The drone's two front legs are splayed, and a landing pushes them apart. Tie them together.

Take the ground as height 0 and the aircraft's upright centre line as the origin. The legs are 25 mm aluminium tubes with 1.5 mm walls. At height 114 their axes pass 139.4 mm to either side and 139.4 mm forward. Both lean 16 degrees toward the centre line as they rise. The joint is welded, and the whole gear is then powder coated and baked.

A spreading disc of 95 mm radius turns on the centre line, with vanes reaching height 103 at the rim. Seed leaves it forward, nearly level, and should pass beneath your piece; keep above 104. If a 2 g landing comes down on the front legs alone, it pulls about 105 N. Mud, fertiliser and wet grass are normal. 1,000 a year.

A straight tube between the legs is the shortest tie, and the seed's path only asks that it be slim and high enough. I saw it from 16 mm 6061 tube. Centred at height 114, its underside is at 106, above the vane tops at 103.

The load hardly matters: 105 N over 68 mm² is about 1.5 MPa. The 1.5 mm wall is chosen to match the legs, so that both sides of the weld heat alike.

The blank is 265 mm long. Each end is notched to the leg's 25 mm round along the leg's own leaning direction, so the tube sits close all round and the weld has no gap to bridge. A 3 mm hole in the underside, at mid-length, vents the tube. Without it the air shut in by the second weld would blow through the bead. Facing down, it also drains.

CAD program (CadQuery, mm):

```python
"""Cross brace. The origin is the tube's middle, 114 above the ground and 139.4 forward of the centre line; z is up and -y forward."""

from math import radians, sqrt, tan
import cadquery as cq

SKID_X = 160
GEAR_D = 25
GEAR_WALL = 1.5
SPLAY = 16
BRACE_D, BRACE_Z = 16, 114  # the seed flies under the brace

LEAN = tan(radians(SPLAY)) / sqrt(2)  # a leg's run along x, and along y, per unit of height
BRACE_HALF = SKID_X - (BRACE_Z - GEAR_D / 2) * LEAN


def leg(side):
    """The leg that the brace is notched to, on the -x (-1) or +x (1) side."""
    plane = cq.Plane(origin=(side * BRACE_HALF, 0, 0), normal=(-side * LEAN, LEAN, 1))
    return cq.Workplane(plane).circle(GEAR_D / 2).extrude(20, both=True)


vent = cq.Workplane("XY").circle(3 / 2).extrude(-BRACE_D)

brace = (
    cq.Workplane("YZ")
    .circle(BRACE_D / 2)
    .circle(BRACE_D / 2 - GEAR_WALL)
    .extrude(BRACE_HALF - 7, both=True)
    .cut(leg(-1))
    .cut(leg(1))
    .cut(vent)
)

result = brace
```
